Each load roller of a pallet stacker turns on a fixed axle between the two side plates of a bogie. Design that axle.

All distances are from the roller's mid-plane:

- The roller is 70 mm wide and runs on two 6204 bearings with 20 mm bore, their middles at 28 mm on each side. A 1.5 mm spacer lies outside each bearing.
- The side plates are 6.35 mm thick. Each has a D-shaped hole of 20.24 mm diameter, its flat 7.15 mm from the centre. Nothing else sets the distance between the plates.
- A fixed wall stands 44 mm out on each side. The plates rock beside it, and the axle must not touch it.
- The roller carries 3.1 kN on a dusty floor.
- The axle must not turn in the plates.
- Four per truck, 1,200 a year.

The bearings fix the diameter: 19.98 mm slides into their 20 mm bores. Strength is no issue. Half the load, 1,550 N, acts 11.8 mm from the middle of each plate, and on this diameter that bends the axle to 23 MPa.

The ends do two jobs. A flat 7 mm from the centre, over the last 6.35 mm at each end, fits the D hole and stops the axle turning. The shoulders where the flats begin lie 73.2 mm apart. Roller and spacers take 73 mm, so 0.2 mm of play remains and the plates can't pinch the bearings. Overall length is 85.9 mm, flush with the plates.

I turn it from 42CrMo4 bar, with 1 mm chamfers to lead it in. Both flats are milled in one set-up; if they lay in different planes, they would twist the two side plates against each other.

The model, in FreeCAD:

```python
"""Roller axle."""

import FreeCAD as App
import Part
from FreeCAD import Vector

PL4 = 6.35
AXLE_D = 20
AXLE_FLAT = 7
ROCKER_X = 36.6

AXLE_END = ROCKER_X + PL4


def make_roller_axle():
    """Its flats keep it from turning in the rockers, and their shoulders space them"""
    d = AXLE_D - 0.02
    axle = Part.makeCylinder(d / 2, 2 * AXLE_END, Vector(0, 0, -AXLE_END))
    axle = axle.makeChamfer(1, [e for e in axle.Edges if isinstance(e.Curve, Part.Circle)])
    for z in (-AXLE_END, ROCKER_X):
        axle = axle.cut(Part.makeBox(2 * AXLE_D, AXLE_D - AXLE_FLAT, PL4, Vector(-AXLE_D, -AXLE_D, z)))
    return axle


result = make_roller_axle()
Part.show(result)
```
